- A chest hatch swings on a steel pin, 2 mm across and 20 mm long, that lies in two seats open to the back. This part shuts the seats and stops the hatch when it closes.
- Datum: middle of the pin; x across, up, and back into the chest.
- Seats: x 7.3 to 11.9 mm on each side.
- Hatch arm: 13.8 mm wide, centred. When shut, its underside is a plane 2.3 mm below the pin's axis, rising 37° toward the back.
- Two screw bosses for 2.6 mm screws at x ±13.6 mm, 1 mm below the axis, faces 4.5 mm back.
- Room: 37 mm wide, down to 6 mm below the axis, 9.5 mm back including screw heads.
- Load: 15 N on the open hatch, levered over its sill, pushes the pin back with about 110 N.
- 10,000 a year; indoors.

The pin has to go in from behind, so something must close its seats afterwards. One ABS moulding does that and also serves as the hatch's stop.

It is a bar 2.8 mm thick and 9 mm high with round ends, screwed flat against the two bosses. Two fingers reach forward and end 0.03 mm short of the pin, so they hold it without jamming it. They stand 15 mm apart, which lets the 13.8 mm arm swing between them.

Each finger takes 55 N, 4.9 mm from its screw. That bends the bar by 270 N mm. Where it is lowest, the section modulus is 6 × 2.8²/6 = 7.8 mm³, so the stress reaches about 34 MPa. That is close to what ABS bears in a short push, so it needs testing.

Between the fingers the bar's top is cut to the 37° plane, so the shut hatch rests on a face and not on an edge. At least 6 mm of height is left there. The outer faces have draft, and the whole part forms in one half of the mould.

CAD program (CadQuery, mm):

```python
"""Hinge clamp. Two fingers hold the hatch pin in its seats, and the shut hatch rests on the bar between them.

Here x runs across, y up and z toward the front; the middle of the pin is at (0, 134, 42).
"""

import math
import cadquery as cq

DRAFT, RIB_DRAFT = 1.0, 0.6
CLEAR_D = 2.9
RUB = 0.02
HINGE_H = 134
HINGE_AT = 42
HINGE_W = 14
HINGE_PIN_D = 2
HINGE_PIN_L = 20
CLAMP_X, CLAMP_H, CLAMP_AT, CLAMP_W, CLAMP_T = 13.6, 133, 37.5, 9, 2.8  # shuts the hatch pin's seats

HINGE_EYE = 2.4
SPOKE_ANGLE = 37  # slope of the hatch arm's underside when the hatch is shut

bar = (
    cq.Workplane("XY", origin=(0, CLAMP_H, CLAMP_AT - CLAMP_T))
    .slot2D(2 * CLAMP_X + CLAMP_W, CLAMP_W)
    .extrude(CLAMP_T, taper=RIB_DRAFT)
)
holes = (
    cq.Workplane("XY", origin=(0, CLAMP_H, CLAMP_AT - CLAMP_T))
    .rarray(2 * CLAMP_X, 1, 2, 1)
    .circle(CLEAR_D / 2)
    .extrude(CLAMP_T, taper=-RIB_DRAFT)
)
fingers = (
    cq.Workplane("XY", origin=(0, HINGE_H, CLAMP_AT - 1))
    .rarray(HINGE_W / 2 + 0.5 + HINGE_PIN_L / 2, 1, 2, 1)
    .rect(HINGE_PIN_L / 2 - HINGE_W / 2 - 0.5, 4)
    .extrude(HINGE_AT - HINGE_PIN_D / 2 - 0.03 - (CLAMP_AT - 1), taper=DRAFT)
)

# z along the pin; x points into the chest, up the slope of the hatch arm
slope = math.radians(SPOKE_ANGLE)
HINGE = cq.Plane(
    origin=(0, HINGE_H, HINGE_AT),
    xDir=(0, math.sin(slope), -math.cos(slope)),
    normal=(1, 0, 0),
)
underside = 0.1 - HINGE_EYE - RUB
hatch_arm = (
    cq.Workplane(HINGE)
    .moveTo(9, (underside + 12) / 2)
    .rect(18, 12 - underside)
    .extrude(HINGE_W / 2 + 0.3, both=True)
)

result = bar.cut(holes).union(fingers).cut(hatch_arm)
```
